- Rotor and drive shaft of a vane pump's first stage; it also drives the second. 0.55 N·m, 2,800 rpm, in oil.
- Datum: shaft axis, z 0 at the front of the front bearing.
- Bearings of 15 bore: z 0 to 14, with a lip seal in its last 3.2, and z 34 to 50.
- Stage between them: bore 47, its axis 2.5 off the shaft's.
- Two opposed vanes 4.94 thick and 13 long, pushed apart by one spring 2.8 across. Their tips follow the bore.
- Second rotor: a tongue 4.94 thick, z 40 to 43.5, driven by this part's end.
- Drive end: coupling bore 10, key 3 x 3 x 10 at z −36 to −26; lip seal on 10 at z −24.5 to −17.5. The shaft may reach z −38.
- 1,500 a year.

The drum must almost touch the bore where the two come closest. At 41.92 it leaves 23.5 − 2.5 − 20.96 = 0.04. It is 19.94 long, with 0.03 at each end.

Shaft, journals and drum are one piece of ductile iron, turned, slotted and ground, so they run true to each other. The lands for both lip seals are hardened. Journals are 14.96 in the 15 bores.

The vane slots are 5 wide and stop 7.7 from the axis. That is outside the journal's 7.48, so the cutter never touches a bearing surface. A vane pushed right in has 0.3 left behind it; right out, 8 of its 13 mm are still held. A 3.2 hole through the web lets the spring push both vanes.

A 5 mm slot across the far end, 3.5 deep, takes the tongue. Torque is no problem: 0.55 N·m on the shaft, taken as 8.2 across at the keyway, gives 5 MPa.

The part in FreeCAD (millimetres):

```python
"""High vacuum rotor."""

import FreeCAD as App
import Part
from FreeCAD import Vector

FRONT = Vector(0, -1, 0)
BORE_D = 47
VANE_ROTOR_D = 41.92
VANE_T = 5
SLOT_R = 7.7
JOURNAL_R = 7.48
END_PLAY = 0.03
FRONT_L = 14
HIGH_L = 20
HIGH_Z = FRONT_L
MID_Z = HIGH_Z + HIGH_L
WEB_HOLE = 3.2
COUPLING_Z = -62
SHAFT_END = COUPLING_Z + 24
KEY_Z = COUPLING_Z + 31
KEY_L = 10
KEY_FLOOR = 3.2
TONGUE_Z = MID_Z + 6
TONGUE_L = 3.5
HIGH_DRUM = [
    (JOURNAL_R, HIGH_Z + END_PLAY),
    (VANE_ROTOR_D / 2, HIGH_Z + END_PLAY),
    (VANE_ROTOR_D / 2, MID_Z - END_PLAY),
    (JOURNAL_R, MID_Z - END_PLAY),
]
HIGH_ROTOR = [
    (4.2, SHAFT_END),
    (5, SHAFT_END + 1.8),
    (5, -2),
    (JOURNAL_R - 1, -2),
    (JOURNAL_R, 0),
    *HIGH_DRUM,
    (JOURNAL_R, TONGUE_Z + TONGUE_L - 0.5),
]


def half(points):
    """Half a section, (radius, height), to revolve."""
    corners = [Vector(r, 0, z) for r, z in points]
    return Part.Face(Part.makePolygon(corners + corners[:1]))


STAGE_Z = HIGH_Z + HIGH_L / 2


def slotted_rotor(outside, middle, length, end_slot):
    """Journalled on both sides of its drum, with two vane slots, a hole for their spring and a slot across the far end."""
    section = half([(0, outside[0][1]), *outside, (0, outside[-1][1])])
    body = section.revolve(Vector(0, 0, 0), Vector(0, 0, 1), 360)
    cutters = [
        Part.makeBox(VANE_T, BORE_D, length, Vector(-VANE_T / 2, y, middle - length / 2))
        for y in (SLOT_R, -SLOT_R - BORE_D)
    ]
    cutters.append(Part.makeCylinder(WEB_HOLE / 2, 2 * SLOT_R, Vector(0, SLOT_R, middle), FRONT))
    cutters.append(Part.makeBox(VANE_T, BORE_D, length, Vector(-VANE_T / 2, -BORE_D / 2, end_slot)))
    for cutter in cutters:
        body = body.cut(cutter)
    return body


def keyway(width, depth):
    """Round-ended key slot along the shaft, from its floor outwards."""
    r = width / 2
    low = KEY_Z - KEY_L / 2
    high = KEY_Z + KEY_L / 2
    a = Vector(-r, KEY_FLOOR, low + r)
    b = Vector(r, KEY_FLOOR, low + r)
    c = Vector(r, KEY_FLOOR, high - r)
    d = Vector(-r, KEY_FLOOR, high - r)
    outline = Part.Wire([
        Part.Arc(a, Vector(0, KEY_FLOOR, low), b).toShape(),
        Part.LineSegment(b, c).toShape(),
        Part.Arc(c, Vector(0, KEY_FLOOR, high), d).toShape(),
        Part.LineSegment(d, a).toShape(),
    ])
    return Part.Face(outline).extrude(Vector(0, depth, 0))


rotor = slotted_rotor(HIGH_ROTOR, STAGE_Z, HIGH_L, TONGUE_Z - 0.5)
rotor = rotor.cut(keyway(3, 3))

result = rotor.removeSplitter()
Part.show(result)
```
